Design the piece that joins a scissor arm to its swing hinge on a wall lamp.

Datum is the hinge pin, 5.92 mm in diameter. The piece turns on it between two bronze washers 32 mm apart, which press on its ends with 600 N. The arm's M6 clamp bolt crosses the pin at right angles, 32 mm out.

On the bolt sit, from the middle outward: a 2 mm root link, a 0.8 mm friction disc on each side of it, this piece, another disc on each side, and the two outer root links. The discs are 30 mm across and are glued to this piece. The bolt squeezes the stack with 900 N, and the arm brings 9.2 N m to it, in the plane of the links. The arm comes already riveted together, and its middle link has to go in between the discs. Dry rooms; 3,000 a year.

The middle link has to be gripped from both sides, so I need two tongues, 3.6 mm apart: 2 mm of link and two 0.8 mm discs. One strip of 1.5 mm S355 wrapped round the pin gives both tongues and the bearing without a weld. The thin tongues also give under the bolt, so the clamp force reaches every disc.

The strip is 32 mm wide, which fills the space between the washers and backs the whole of each 30 mm disc. Its ends are rounded about the bolt. The moment acts in the plane of the tongues, where they are deep: 9,200 N mm over about 510 mm³ is 18 MPa.

It is laser cut, bent and zinc plated. The barrel has a 6 mm bore. A 3.5 mm rivet with a spacer between the tongues, 11 mm from the pin, closes the wrap. It is set last, after the tongues have sprung over the link.

CAD program (FreeCAD, mm):

```python
"""Leaf. One strip, wrapped round the hinge pin; its two tongues take the root of the arm."""

import FreeCAD as App
import Part
from FreeCAD import Vector
from math import acos, atan2, cos, degrees, hypot, radians, sin

SHEET = 1.5
PLATE = 2
SHIM = 0.8  # friction discs
M6_CLEAR = 6.2
LEAF_W, LEAF_L, LEAF_RIVET, LEAF_NECK = 32, 32, 11, 2
PIN_HOLE = 6
RIVET_D = 3.5
RIVET_PLAY = 0.1
TONGUE_Y = PLATE / 2 + SHIM  # inner faces of the leaf's tongues, from the middle
BARREL_R = PIN_HOLE / 2
LEAF_LEAN = degrees(acos((TONGUE_Y + 2 * SHEET) / hypot(BARREL_R + 2 * SHEET, LEAF_NECK)) - atan2(LEAF_NECK, BARREL_R + 2 * SHEET))
LEAF_FLAT = LEAF_L - (BARREL_R + 2 * SHEET) * sin(radians(LEAF_LEAN)) - LEAF_NECK * cos(radians(LEAF_LEAN))  # bolt to first bend


def polar(r, angle):
    return r * cos(radians(angle)), r * sin(radians(angle))


def wrap(r):
    """Solid within one side of the bent sheet, r its radius round the pin. It runs past the tips of the tongues."""
    neck_r = BARREL_R + 2 * SHEET - r
    neck_y, neck_z = TONGUE_Y + 2 * SHEET, LEAF_L - LEAF_FLAT  # centre of the neck's bend
    y, top = neck_y - neck_r, LEAF_L + LEAF_W
    (mid_y, mid_z), (end_y, end_z) = (
        (neck_y - dy, neck_z - dz) for dy, dz in (polar(neck_r, LEAF_LEAN / 2), polar(neck_r, LEAF_LEAN))
    )
    barrel_y, barrel_z = polar(r, LEAF_LEAN)

    def point(y, z):
        return Vector(-LEAF_W, y, z)

    edges = [
        Part.LineSegment(point(-y, top), point(-y, neck_z)),
        Part.Arc(point(-y, neck_z), point(-mid_y, mid_z), point(-end_y, end_z)),
        Part.LineSegment(point(-end_y, end_z), point(-barrel_y, barrel_z)),
        Part.Arc(point(-barrel_y, barrel_z), point(0, -r), point(barrel_y, barrel_z)),
        Part.LineSegment(point(barrel_y, barrel_z), point(end_y, end_z)),
        Part.Arc(point(end_y, end_z), point(mid_y, mid_z), point(y, neck_z)),
        Part.LineSegment(point(y, neck_z), point(y, top)),
        Part.LineSegment(point(y, top), point(-y, top)),
    ]
    profile = Part.Face(Part.Wire([edge.toShape() for edge in edges]))
    return profile.extrude(Vector(2 * LEAF_W, 0, 0))


def cross_hole(d, z):
    return Part.makeCylinder(d / 2, 2 * LEAF_W, Vector(0, -LEAF_W, z), Vector(0, 1, 0))


bottom_left = Vector(-LEAF_W / 2, -LEAF_W, -LEAF_L)
bottom_right = Vector(LEAF_W / 2, -LEAF_W, -LEAF_L)
top_right = Vector(LEAF_W / 2, -LEAF_W, LEAF_L)
top_left = Vector(-LEAF_W / 2, -LEAF_W, LEAF_L)
tip = Vector(0, -LEAF_W, LEAF_L + LEAF_W / 2)
outline_wire = Part.Wire([
    Part.LineSegment(bottom_left, bottom_right).toShape(),
    Part.LineSegment(bottom_right, top_right).toShape(),
    Part.Arc(top_right, tip, top_left).toShape(),
    Part.LineSegment(top_left, bottom_left).toShape(),
])
outline = Part.Face(outline_wire).extrude(Vector(0, 2 * LEAF_W, 0))
outline = outline.cut(cross_hole(M6_CLEAR, LEAF_L))
outline = outline.cut(cross_hole(RIVET_D + RIVET_PLAY, LEAF_RIVET))

leaf = wrap(BARREL_R + SHEET).cut(wrap(BARREL_R)).common(outline)

result = leaf
Part.show(result)
```
